This body of a plug-in fan module (100,000 a year) slides into a steel bay 49.9 x 42.05 mm, closes its EMI shield through 1 mm gaskets, and stops 70.6 mm in. Measured back from the face, across from the left wall and up from the lower edge, it holds a 40 x 40 x 28 fan (inlet 10 back, centre 22.4 across, 20.8 up, holes on a 32 square), a clamp frame behind the fan, and a plug shelf (top 7.8 up, 53 to 69 back). A handle pulled with 100 N takes two 2.9 screws, 44.3 across, 5.1 and 36.5 up. A latch blade, outer face 46.6 across, is riveted 32 back; its three 3.2 mm tines, at 4.7 pitch, pass the face and swing 2.7 mm sideways, and its catches pass the right wall. A 2 mm light pipe, 6.4 across and 4.4 up, runs from the face back through the fan's lower left hole. Front openings stay under 6 mm.

The shield calls for metal, and 69 air cells a piece call for a progressive die, so the tray is stamped from 0.8 mm galvanised steel. Cells of 4.2 mm across flats leave webs of 0.8 mm, one sheet thickness, and measure 4.7 mm across their rounded corners.

The lips lie 0.4 mm inside the walls' edges to make room for the gaskets. Only 39.2 mm stays clear between them, so the fan sits behind, on four folded ears. Two ears have drawn collars with 1.8 mm of thread.

The walls are 41.6 mm high. Skids 0.5 mm high make the width 49.6 mm, so the tray slides on small domes. Both tails run to 70.6 mm and form the stop. The latch's pad is sunk 1.2 mm, which keeps its rivet heads flush with the wall. Each tine has its own 3.2 x 3.7 mm port, as one shared opening would exceed 6 mm.

The part in FreeCAD (millimetres):

```python
"""Tray."""

import FreeCAD as App
import Part
from FreeCAD import Vector
import math

T, BEND_R = 0.8, 0.8
OUT_R = BEND_R + T
WIDTH, HEIGHT, LENGTH = 48.6, 41.6, 70.6
MID = HEIGHT / 2
RECESS = 0.4  # both lips lie inside the walls' edges, so that the bay squeezes their gaskets by 38%
LIP_TOP, FACE_H = HEIGHT - RECESS, HEIGHT - 2 * RECESS
WALL_L, TAIL_H, SWEEP_R, CORNER_R = 41.2, 10.6, 25, 2
RELIEF, RELIEF_R, RELIEF_L = 2.2, 0.5, 3.6
PUNCH_R, EMBOSS_R = 0.4, 1
CELL_PITCH, CELL_AF, CELL_ROWS, CELL_COLUMNS, GRILLE_H = 5, 4.2, 9, 8, 35.2
LIP_L, NOTCH_W, NOTCH_X = 8.4, 1.2, -7.2  # the lower lip mirrors the upper
EAR_W, EAR_L, COLLAR_H, EAR_HOLE = 6, 7.6, 1, 2.6  # the fan's four seats
SKID_D, SKID_H, SKID_X, SKID_PITCH, TAIL_SKID = 3.5, 0.5, -13, 30, (-48.5, 3.5)  # domes with a flat top
WINDOW_X, WINDOW_Z, WINDOW_W, WINDOW_H = -39.5, 7.7, 3.6, 8.2
SLOT_XS, SLOT_L, SLOT_H = (-66.3, -55.7), 5.8, 1.3
PILOT_D, PILOT_AT = 2.5, (-34.5, 36)
LEDGE_REAR, LEDGE_FRONT, LEDGE_W, RIGHT_SWEEP_R = -LENGTH, -57.5, 9.4, 10  # the right tail takes the handle's push
UPPER_WINDOW_Z, UPPER_WINDOW_H, WINDOW_BAR = 31.5, 4.2, 2.4
FAN_PITCH = 32
FAN_FRONT, FAN_Y = -10, 22.4
FAN_SCREW_D = 3
HANDLE_Y = 44.3
SCREW_PITCH = 31.4
SCREW_HOLE = 3
SPRING_T = 0.5
SPRING_W = 9.5
SPRING_R = 2
PAD_X, PAD_L, PAD_W, PAD_H, PAD_RIVET_PITCH = -32, 6, 12, 1.2, 6.5
RIVET_HOLE = 2.1
SPRING_Y = WIDTH - T - PAD_H
CATCH_X = -6
CATCH_L = 7
CATCH_SLOT = 1.6
CATCH_PLAY, CATCH_SWING = 0.5, 0.5  # room at both ends of its slots, and more in front, where it swings as the blade bends
CATCH_Z = SPRING_W / 2 + SPRING_R + SPRING_T / 2
TINE_PITCH = 4.7
LATCH_TRAVEL, LATCH_PRELOAD, PORT_H = 3.2, 0.5, 3.7
PORT_W = SPRING_T + LATCH_TRAVEL - LATCH_PRELOAD
PORT_Y = SPRING_Y - LATCH_PRELOAD - PORT_W / 2  # the ports end short of the wall's bend
DECK_TOP = 7.8
DECK_RIVETS = [(-65.7, 42.4), (-60.5, 42.4)]
LENS_HOLE = 2.2
PIPE_Y = FAN_Y - FAN_PITCH / 2
PIPE_Z = 4.4
WALL_TOP = [(-WALL_L, HEIGHT, CORNER_R), (-RELIEF_L, HEIGHT, PUNCH_R), (-OUT_R, LIP_TOP - RELIEF)]
WALL_FOOT = [(-OUT_R, RECESS + RELIEF), (-RELIEF_L, 0, PUNCH_R), (-LENGTH, 0, CORNER_R)]
LEFT_WALL = [*WALL_FOOT, (-LENGTH, TAIL_H, CORNER_R), (-WALL_L, TAIL_H, SWEEP_R), *WALL_TOP]
LEDGE_X, LEDGE_L, LEDGE_ROOT = (LEDGE_REAR + LEDGE_FRONT) / 2, LEDGE_FRONT - LEDGE_REAR, DECK_TOP - BEND_R
RIGHT_TAIL = [*WALL_FOOT[:2], (LEDGE_REAR, 0, CORNER_R), (LEDGE_REAR, LEDGE_ROOT)]
BAR_X, BAR_TOP = WINDOW_X - WINDOW_W / 2 - WINDOW_BAR, UPPER_WINDOW_Z + UPPER_WINDOW_H / 2 + WINDOW_BAR
RIGHT_SWEEP = [(LEDGE_FRONT, LEDGE_ROOT), (LEDGE_FRONT, LEDGE_ROOT - NOTCH_W, PUNCH_R), (LEDGE_FRONT + NOTCH_W, LEDGE_ROOT - NOTCH_W, PUNCH_R),
               (LEDGE_FRONT + NOTCH_W, TAIL_H, PUNCH_R), (BAR_X, TAIL_H, RIGHT_SWEEP_R), (BAR_X, BAR_TOP, 1.5), (-WALL_L, BAR_TOP, 0.8), *WALL_TOP]
LEDGE = [(LEDGE_REAR, WIDTH - OUT_R), (LEDGE_REAR, WIDTH - LEDGE_W, 1), (LEDGE_FRONT, WIDTH - LEDGE_W, 1), (LEDGE_FRONT, WIDTH - OUT_R)]
EAR_YS, EAR_ROOT = (FAN_Y - FAN_PITCH / 2, FAN_Y + FAN_PITCH / 2), FAN_FRONT + OUT_R
FAN_SCREWS = [(EAR_YS[0], MID + FAN_PITCH / 2), (EAR_YS[1], MID - FAN_PITCH / 2)]
RIGHT_WINDOWS = [(WINDOW_Z, WINDOW_H), (UPPER_WINDOW_Z, UPPER_WINDOW_H)]
SKIDS = [(SKID_X, MID + s * SKID_PITCH / 2) for s in (-1, 1)] + [TAIL_SKID]
PAD_RIVETS = [(PAD_X, MID + s * PAD_RIVET_PITCH / 2) for s in (-1, 1)]
PORTS = [(PORT_Y, MID + k * TINE_PITCH) for k in (-1, 0, 1)]
CATCH_SLOTS, CATCH_SLOT_L = [(CATCH_X + (CATCH_SWING - CATCH_L) / 2, MID + s * CATCH_Z) for s in (-1, 1)], CATCH_L + CATCH_SWING + 2 * CATCH_PLAY
SCREW_ZS = [MID + s * SCREW_PITCH / 2 for s in (-1, 1)]


def outline(plane, corners):
    """A face with straight sides and rounded corners."""
    points = [plane.multVec(Vector(c[0], c[1], 0)) for c in corners]
    ends, arcs = [], []
    for i, (p, c) in enumerate(zip(points, corners)):
        if len(c) == 2:
            ends.append((p, p))
            arcs.append(None)
            continue
        r = c[2]
        a = (points[i - 1] - p).normalize()
        b = (points[(i + 1) % len(points)] - p).normalize()
        half = a.getAngle(b) / 2
        start, end = p + a * (r / math.tan(half)), p + b * (r / math.tan(half))
        middle = p + (a + b).normalize() * (r / math.sin(half) - r)
        ends.append((start, end))
        arcs.append(Part.Arc(start, middle, end).toShape())
    edges = []
    for i, arc in enumerate(arcs):
        edges.append(Part.LineSegment(ends[i - 1][1], ends[i][0]).toShape())
        if arc:
            edges.append(arc)
    return Part.Face(Part.Wire(edges))


def punch(plane, points, l, w, depth, r=PUNCH_R):
    """Punches of l x w with rounded corners, at the points on the plane; depth is a vector."""
    return [
        outline(plane, [(u + i * l / 2, v + j * w / 2, r) for i, j in ((-1, -1), (1, -1), (1, 1), (-1, 1))]).extrude(depth)
        for u, v in points
    ]


def bend(centre, start, end, length):
    """A quarter turn of sheet about centre, from the direction start to the direction end."""
    start, end = Vector(*start), Vector(*end)
    axis = start.cross(end)
    outer, inner = [Part.makeCylinder(r, length, Vector(0, 0, 0), Vector(0, 0, 1), 90) for r in (OUT_R, BEND_R)]
    turn = outer.cut(inner)
    turn.Placement = App.Placement(Vector(*centre) - axis * (length / 2), App.Rotation(start, end, axis))
    return turn


def lip_outline():
    """A lip in plan, up to the roots of its two ears."""
    (a, b), (c, d) = [(y - EAR_W / 2, y + EAR_W / 2) for y in EAR_YS]
    notch = lambda y0, y1: [(NOTCH_X, y0, RELIEF_R), (NOTCH_X, y1, RELIEF_R)]
    return [(-OUT_R, RELIEF), *notch(RELIEF, a), (EAR_ROOT, a),
            (EAR_ROOT, b), *notch(b, b + NOTCH_W), (-LIP_L, b + NOTCH_W, RELIEF_R), (-LIP_L, c - NOTCH_W, RELIEF_R), *notch(c - NOTCH_W, c), (EAR_ROOT, c),
            (EAR_ROOT, d), *notch(d, d + NOTCH_W), (-LIP_L, d + NOTCH_W, RELIEF_R), (-LIP_L, WIDTH - RELIEF, 1.5), (-OUT_R, WIDTH - RELIEF)]


def ear_outline(y):
    a, b = y - EAR_W / 2, y + EAR_W / 2
    return [(a, LIP_TOP - OUT_R), (a, LIP_TOP - EAR_L, CORNER_R), (b, LIP_TOP - EAR_L, CORNER_R), (b, LIP_TOP - OUT_R)]


def cells():
    """The honeycomb as (row, column, corners); the cells at its edge are cut to the field."""
    field_w = (CELL_COLUMNS - 0.5) * CELL_PITCH
    dy, dz, last = CELL_AF / 2, CELL_AF / math.sqrt(3), CELL_ROWS // 2
    for row in range(-last, last + 1):
        for column in range(CELL_COLUMNS):
            if abs(row) == last and column == CELL_COLUMNS - 1 or (row, column) == (-last, 0):
                continue  # room for the handle's feet and the lens
            y = FAN_Y - field_w / 2 + (column + (row + 1) % 2 / 2) * CELL_PITCH
            z = row * CELL_PITCH * math.sqrt(3) / 2
            corners = [(y + dy, z - dz / 2), (y + dy, z + dz / 2), (y, z + dz), (y - dy, z + dz / 2), (y - dy, z - dz / 2), (y, z - dz)]
            yield row, column, [(u, MID + max(-GRILLE_H / 2, min(GRILLE_H / 2, v)), PUNCH_R) for u, v in corners
                                if abs(u - FAN_Y) < field_w / 2 + 0.1 and (u != y or abs(v) < GRILLE_H / 2)]


upright = App.Rotation(Vector(1, 0, 0), 90)  # x and y of an outline run along x and z
across = App.Rotation(Vector(1, 1, 1), 120)  # x and y of an outline run along y and z
left = App.Placement(Vector(0, 0, 0), upright)
right = App.Placement(Vector(0, WIDTH, 0), upright)
front = App.Placement(Vector(0, 0, 0), across)
ears = App.Placement(Vector(FAN_FRONT, 0, 0), across)
lip_plane = App.Placement(Vector(0, 0, LIP_TOP), App.Rotation())
deck = App.Placement(Vector(0, 0, DECK_TOP), App.Rotation())
X, Y, Z = Vector(1, 0, 0), Vector(0, 1, 0), Vector(0, 0, 1)

lip = outline(lip_plane, lip_outline()).extrude(Z * -T)
lip = lip.fuse(bend((-OUT_R, WIDTH / 2, LIP_TOP - OUT_R), (1, 0, 0), (0, 0, 1), WIDTH - 2 * RELIEF))
for y in EAR_YS:
    lip = lip.fuse(bend((EAR_ROOT, y, LIP_TOP - OUT_R), (0, 0, 1), (-1, 0, 0), EAR_W))
    lip = lip.fuse(outline(ears, ear_outline(y)).extrude(X * T))

# Face, with its corner reliefs, lens hole, screw holes and the latch's ports
tray = Part.makeBox(T, WIDTH - 2 * OUT_R, FACE_H - 2 * OUT_R, Vector(-T, OUT_R, RECESS + OUT_R))
tray = tray.cut(Part.makeCylinder(LENS_HOLE / 2, T, Vector(-T, PIPE_Y, PIPE_Z), X))
tray = tray.cut([Part.makeCylinder(SCREW_HOLE / 2, T, Vector(-T, HANDLE_Y, z), X) for z in SCREW_ZS])
reliefs = [(y, z) for y in (0, WIDTH) for z in (RECESS, LIP_TOP)]
tray = tray.cut(punch(front, reliefs, 2 * RELIEF, 2 * RELIEF, X * -T, RELIEF_R))
tray = tray.cut(punch(front, PORTS, PORT_W, PORT_H, X * -T))
for y, way in ((OUT_R, -1), (WIDTH - OUT_R, 1)):
    tray = tray.fuse(bend((-OUT_R, y, MID), (1, 0, 0), (0, way, 0), FACE_H - 2 * RELIEF))

# Left wall: the retainer's window, the deck's slots
left_wall = outline(left, LEFT_WALL).extrude(Y * T)
left_wall = left_wall.cut(punch(left, [(WINDOW_X, WINDOW_Z)], WINDOW_W, WINDOW_H, Y * T))
left_wall = left_wall.cut(punch(left, [(x, DECK_TOP - T / 2) for x in SLOT_XS], SLOT_L, SLOT_H, Y * T))
tray = tray.fuse(left_wall)

# Right wall: windows, slots for the catch, the latch's sunk pad, the deck's ledge
right_wall = outline(right, RIGHT_TAIL + RIGHT_SWEEP).extrude(Y * -T)
right_wall = right_wall.cut(punch(right, CATCH_SLOTS, CATCH_SLOT_L, CATCH_SLOT, Y * -T))
right_wall = right_wall.cut(Part.makeCylinder(PILOT_D / 2, T, Vector(PILOT_AT[0], WIDTH, PILOT_AT[1]), -Y))
for z, h in RIGHT_WINDOWS:
    right_wall = right_wall.cut(punch(right, [(WINDOW_X, z)], WINDOW_W, h, Y * -T))
# The pit starts half a sheet outside the wall, so that its chamfer leaves a rim
pit = punch(right, [(PAD_X, MID)], PAD_L + 2 * PAD_H, PAD_W + 2 * PAD_H, Y * -(PAD_H + T / 2), EMBOSS_R + PAD_H)[0]
pit = pit.translated(Y * (T / 2))
pit = pit.makeChamfer(PAD_H, [e for e in pit.Edges if e.CenterOfMass.y < WIDTH - PAD_H + 0.01])
right_wall = right_wall.fuse(pit.translated(Y * -T)).cut(pit)
right_wall = right_wall.cut([Part.makeCylinder(RIVET_HOLE / 2, PAD_H + T, Vector(x, WIDTH, z), -Y) for x, z in PAD_RIVETS])
ledge = outline(deck, LEDGE).extrude(Z * T)
ledge = ledge.cut([Part.makeCylinder(RIVET_HOLE / 2, T, Vector(x, y, DECK_TOP)) for x, y in DECK_RIVETS])
tray = tray.fuse(right_wall)
tray = tray.fuse(bend((LEDGE_X, WIDTH - OUT_R, LEDGE_ROOT), (0, 1, 0), (0, 0, 1), LEDGE_L))
tray = tray.fuse(ledge)

# Three skids on each wall
for y, way in ((T, -1), (WIDTH - T, 1)):
    for x, z in SKIDS:
        pit = Part.makeCone(SKID_D / 2 + SKID_H, SKID_D / 2, SKID_H, Vector(x, y, z), Y * way)
        tray = tray.fuse(pit.translated(Y * (way * T))).cut(pit)

# Lips: two of their ears have tapped collars for the fan's screws, one a hole for the light pipe
tray = tray.fuse(lip).fuse(lip.mirror(Vector(0, 0, MID), Z))
tray = tray.fuse([Part.makeCylinder((FAN_SCREW_D + T) / 2, T + COLLAR_H, Vector(FAN_FRONT, y, z), X) for y, z in FAN_SCREWS])
tray = tray.cut([Part.makeCylinder(FAN_SCREW_D / 2, T + COLLAR_H, Vector(FAN_FRONT, y, z), X) for y, z in FAN_SCREWS])
tray = tray.cut(Part.makeCylinder(EAR_HOLE / 2, T, Vector(FAN_FRONT, PIPE_Y, PIPE_Z), X))

# Honeycomb
tray = tray.cut([outline(front, corners).extrude(X * -T) for _, _, corners in cells()])

result = tray.removeSplitter()
Part.show(result)
```
